Two of these halves close round a drone's 35 mm arm tube, one carrying an antenna upward and the other one downward. Each antenna weighs up to 25 g and has a base up to 26 mm wide and an M10 × 0.75 stud, 9 mm long, held by a thin nut 16 mm across flats and 5 mm high. A 1.8 mm coaxial lead leaves the stud's end and must get out toward the arm's root. The tube is highly stressed in bending here and may not be drilled. Expect propeller vibration, sun and spray; 12,000 halves a year.

With no hole allowed in the tube, the lead has to turn round above it. Each half therefore carries a hollow tower, 33 mm wide at the joint, whose top lies 42 mm from the arm's axis. The stud ends at 33 mm and the tube's crest is at 17.5 mm, which leaves 15.5 mm for the lead to bend. A tunnel 3.5 mm wide then takes it out along the arm.

The nut goes in from the open underside before the half is put on the arm. The tower's top is 2.5 mm thick, so the 9 mm stud passes through with thread to spare.

PA6-GF30 is stiff, stands the weather and doesn't shield the antenna as metal would. Both halves come from one mould. The saddle is 38 mm long, with M3 holes 25 mm to either side. Each joint face stops 0.3 mm short of the axis, so the screws pull the pair onto the tube.

Without a drain, the half that hangs down would be a cup. Spray that runs in along the lead could stand 14.5 mm deep in it, from the tower's closed end at 39.5 mm to the tunnel's roof at 25 mm, and drown the nut and the stud's end. A 5 mm hole through one side of the tower's wall lets it out; a drop bridges a smaller one more easily. Its middle lies 37.2 mm from the arm's axis, so its edge reaches 39.7 mm, 0.2 mm into the closed end, and no pool stays about the nut. Both halves are drilled after moulding, so either can hang. In the upper one, water can't stand above the tube's crest, 15.5 mm below the stud.

The model, in CadQuery:

```python
"""Antenna clamp."""

import math
import cadquery as cq

ARM_D = 35
CLEAR = {2.5: 2.9, 3: 3.4, 4: 4.5, 5: 5.5}
SHUT_OFF = 3
SADDLE_L, SADDLE_T, SADDLE_BOLT, SADDLE_GAP, TOWER_D, TOWER_H, TOWER_T, ANTENNA_STUD = 38, 3, 25, 0.3, 33, 42, 2.5, 10
LEAD_TUNNEL = (3.5, 25)  # width and height of its roof; the leads run outside the arm, which has no hole where it bends
TOWER_DRAIN = (5, 37.2)  # diameter and height; it cuts 0.2 into the tower's closed end, so that no water stays there


def tan(angle):
    return math.tan(math.radians(angle))


def rod(d):
    """A cylinder along the arm."""
    return cq.Workplane("YZ").circle(d / 2).extrude(SADDLE_L, both=True)


def post(d, z0, z1, draft):
    """An upright pin that is d across at z0 and narrows toward z1 by the draft."""
    return cq.Workplane("XY", origin=(0, 0, z0)).circle(d / 2).extrude(z1 - z0, taper=draft)


def lead_tunnel(grow=0):
    wide, high = LEAD_TUNNEL
    height = high + grow
    spread = 2 * height * tan(SHUT_OFF)
    return (
        cq.Workplane("XY", origin=(-SADDLE_L / 2, 0, 0))
        .rect(SADDLE_L + 2 * grow * 0 + spread, wide + 2 * grow + spread)
        .extrude(height, taper=SHUT_OFF)
    ) if not grow else (
        cq.Workplane("XY", origin=(-SADDLE_L / 2, 0, 0))
        .rect(SADDLE_L + spread, wide + 2 * grow + spread)
        .extrude(height, taper=SHUT_OFF)
    )


def saddle_room():
    """What a clamp half leaves free: the arm, the hollow of its tower and the way out for the lead."""
    hollow = post(TOWER_D - 2 * TOWER_T, 0, TOWER_H - TOWER_T, 2).faces(">Z").edges().fillet(TOWER_T / 2)
    return rod(ARM_D).union(hollow).union(lead_tunnel())


saddle = (
    cq.Workplane("XY", origin=(0, 0, SADDLE_GAP))
    .rect(SADDLE_L, 2 * ARM_D)
    .extrude(ARM_D - SADDLE_GAP, taper=1.5)
)
flange = (
    cq.Workplane("XY", origin=(0, 0, SADDLE_GAP))
    .sketch()
    .rect(14, 2 * (SADDLE_BOLT + 5))
    .vertices()
    .fillet(4)
    .finalize()
    .extrude(4 - SADDLE_GAP, taper=2)
)

clamp = (
    rod(ARM_D + 2 * SADDLE_T)
    .union(lead_tunnel(2))
    .intersect(saddle)
    .union(post(TOWER_D, SADDLE_GAP, TOWER_H, 2))
    .union(flange)
    .cut(saddle_room())
)
clamp = (
    clamp.copyWorkplane(cq.Workplane("XY", origin=(0, 0, TOWER_H)))
    .pushPoints([(0, 0)])
    .hole(ANTENNA_STUD + 0.2)
    .pushPoints([(0, -SADDLE_BOLT), (0, SADDLE_BOLT)])
    .hole(CLEAR[3])
)

# The drain is drilled after moulding, from the side; it ends short of the nut.
drain_d, drain_z = TOWER_DRAIN
drain = cq.Workplane("XZ", origin=(0, 10, drain_z)).circle(drain_d / 2).extrude(-(TOWER_D - 10))

result = clamp.cut(drain)
```
